A slip clutch protects a robot joint's brake from shock. A blackened C45 steel plate, with a ring from Ø30.3 to Ø42 and points beyond it, is pinched between two identical washers on a motor shaft; design that washer. The shaft is Ø29.96 with two flats 28.4 mm apart. A disc spring presses on one washer with 610 N at Ø46.5, and a Ø42 shim backs the other. The clutch slips at 4.5 N m, shared by both washers, and slip must occur only at the steel plate. The room is Ø66 and dry, though a grease seal lies close by. With four in an arm, 2400 are needed a year.

Slip must stay on the steel plate, so the washer has to turn with the shaft. Its hole copies the shaft's section: Ø30.2 with two flats 28.6 mm apart, which leaves 0.2 mm of play for sliding it on.

Each washer passes on 2.25 N m. The shaft's flats are 9.5 mm wide, so each of the two corners that bear takes 2.25 / 0.0095 = 237 N.

Phosphor bronze runs against steel without seizing and needs no lining bonded on. The outside is Ø47, just enough to support the spring's Ø46.5 edge. The sheet is 1 mm thick, which keeps the clutch short.

The outline is laser-cut, so the flats cost nothing extra, and tumbling takes off the burr that would otherwise score the plate. Both sides are alike, so it can't be fitted wrongly.

The part in CadQuery (millimetres):

```python
"""Large friction washer."""

import cadquery as cq

FRICTION_T, FLAT_DEPTH = 1, 0.8  # friction washers, and the two flats of the rotor shaft that drive them

bore = 30.5  # of the slip clutch's disc springs
disc_d = 48
brake_d = int(bore)
flats = brake_d - 2 * FLAT_DEPTH

hole = (
    cq.Workplane("XY")
    .circle(brake_d / 2 + 0.1)
    .extrude(FRICTION_T)
    .intersect(cq.Workplane("XY").rect(flats + 0.2, disc_d).extrude(FRICTION_T))
)

result = cq.Workplane("XY").circle(disc_d / 2 - 0.5).extrude(FRICTION_T).cut(hole)
```
